Turn the stroke of a lying piezo stack into vertical lift, without sliding parts. Datum: the actuator's centre, x along it, z up.

The actuator is 7 x 7 mm and 28.00 long over its steel end blocks. It gives 20 µm free at 98 N/µm, and needs 10 to 30 MPa of standing compression. The platform must rise at least 25 µm.

The fixed floor is at z = -7.5, with two Ø2 dowels at y = ±8.5 and four M2.5 screws on 6.5 (x) by 9 mm, entering 3 mm. The platform's guide plate rests at z = 7.5: the same dowel places, and M2.5 screws at x = ±3 entering 2.8 mm. The cavity allows 41 x 24 mm, and z = ±9.5 toward the ends.

The platform takes 25 N down, 8 N up and scans at 4 Hz for 1.4 x 10⁸ cycles, at -10 to 70 °C. Build 300 a year.

The lift must exceed the stack's own 20 µm, so the piece is a bow tie: arms slope at 24° from two end blocks in to an upper and a lower pad. Spreading the ends parts the pads by 1/tan 24° = 2.25 times as much.

The arms are in four pairs, each arm 7.7 long, 22 wide and 0.45 mm thick. Pairing them, with a 0.6 mm slot between, keeps the pads from tipping as single arms would let them.

The arms also preload the stack. The groove floors are 27.95 mm apart, so a 28 mm actuator holds them open by 0.05, for an estimated 14 MPa. Arm stress is then an estimated 490 MPa, so I use 17-4PH aged to H900, with about 1,170 yield.

The block is milled and tapped soft and then hardened. Wire cutting follows, for the through profile and the 1.99 mm dowel holes, so hardening cannot distort them. Window corners have 0.3 mm radii against fatigue. The pads are 3.3 mm thick, enough for the screws.

The part in CadQuery (millimetres):

```python
"""Lift flexure."""

from math import atan2, cos, degrees, hypot, radians, tan
import cadquery as cq

FLOOR = 3
HOUSING_H = 13
POST_H = 5
Z_M = 2.5
CENTRE_PITCH = 6
LIFT_L, LIFT_W, LIFT_H, LIFT_END_H = 39, 22, HOUSING_H + POST_H - FLOOR, 18
LIFT_WINDOW, LIFT_PAD_L, LIFT_PAD_T = 26, 12, 3.3
ARM_ANGLE, ARM_T, ARM_SLOT = 24, 0.45, 0.6
LIFT_SQUEEZE = 0.05  # the arms are the preload spring: their window is so much shorter than the actuator
FLOOR_PITCH = (6.5, 9)
DOWEL_PITCH = 17
DOWEL_TIGHT = 1.99
SHORT_STACK = (7, 18)
THRUST_L = 5
GROOVE_PLAY = 0.05
GROOVES = SHORT_STACK[1] + 2 * THRUST_L - LIFT_SQUEEZE, SHORT_STACK[0] + 2 * GROOVE_PLAY  # floor to floor, and width


def quadrants(points):
    """The points of one quadrant, and their three mirror images, in order round the middle."""
    return [[(su * u, sv * v) for u, v in points[::su * sv]] for su, sv in ((1, 1), (-1, 1), (-1, -1), (1, -1))]


def dowel_places():
    return [(0, -DOWEL_PITCH / 2), (0, DOWEL_PITCH / 2)]


def arm(x, across=0):
    """A place (x, z) on a pair of the lift's arms, measured across them from the window."""
    return x, LIFT_H / 2 - LIFT_PAD_T + (x - LIFT_PAD_L / 2) * tan(radians(ARM_ANGLE)) + across / cos(radians(ARM_ANGLE))


def lift_cuts():
    """Corners (x, z) of the window and of the waste over each pad, and centre lines of the slots between paired arms."""
    pad, end, pair = LIFT_PAD_L / 2, LIFT_WINDOW / 2, 2 * ARM_T + ARM_SLOT
    window = sum(quadrants([arm(end), arm(pad)]), [])
    waste = quadrants([(pad, LIFT_H / 2), arm(pad, pair), arm(LIFT_L / 2, pair)])
    slots = quadrants([arm(x, pair / 2) for x in (pad + ARM_SLOT / 2, end - ARM_SLOT / 2)])
    return [window, waste[0] + waste[1], waste[2] + waste[3]], slots


openings, slots = lift_cuts()
lift = cq.Workplane("XY").box(LIFT_L, LIFT_W, LIFT_END_H)
for corners in openings:
    lift = lift.cut(
        cq.Workplane("XZ").polyline(corners).close().extrude(LIFT_W, both=True)
        .edges("|Y").fillet(ARM_SLOT / 2)
    )
lift = lift.cut(cq.Workplane("XZ").rect(*GROOVES).extrude(LIFT_W, both=True))
for (ax, az), (bx, bz) in slots:
    length = hypot(bx - ax, bz - az) + ARM_SLOT
    angle = degrees(atan2(bz - az, bx - ax))
    lift = lift.cut(
        cq.Workplane("XZ").moveTo((ax + bx) / 2, (az + bz) / 2)
        .slot2D(length, ARM_SLOT, angle).extrude(LIFT_W, both=True)
    )

centre_holes = (
    cq.Workplane("XY").pushPoints([(-CENTRE_PITCH / 2, 0), (CENTRE_PITCH / 2, 0)])
    .circle(Z_M / 2).extrude(LIFT_H)
)
floor_holes = cq.Workplane("XY").rarray(*FLOOR_PITCH, 2, 2).circle(Z_M / 2).extrude(-LIFT_H)
dowel_holes = cq.Workplane("XY").pushPoints(dowel_places()).circle(DOWEL_TIGHT / 2).extrude(LIFT_END_H, both=True)

result = lift.cut(centre_holes).cut(floor_holes).cut(dowel_holes)
```
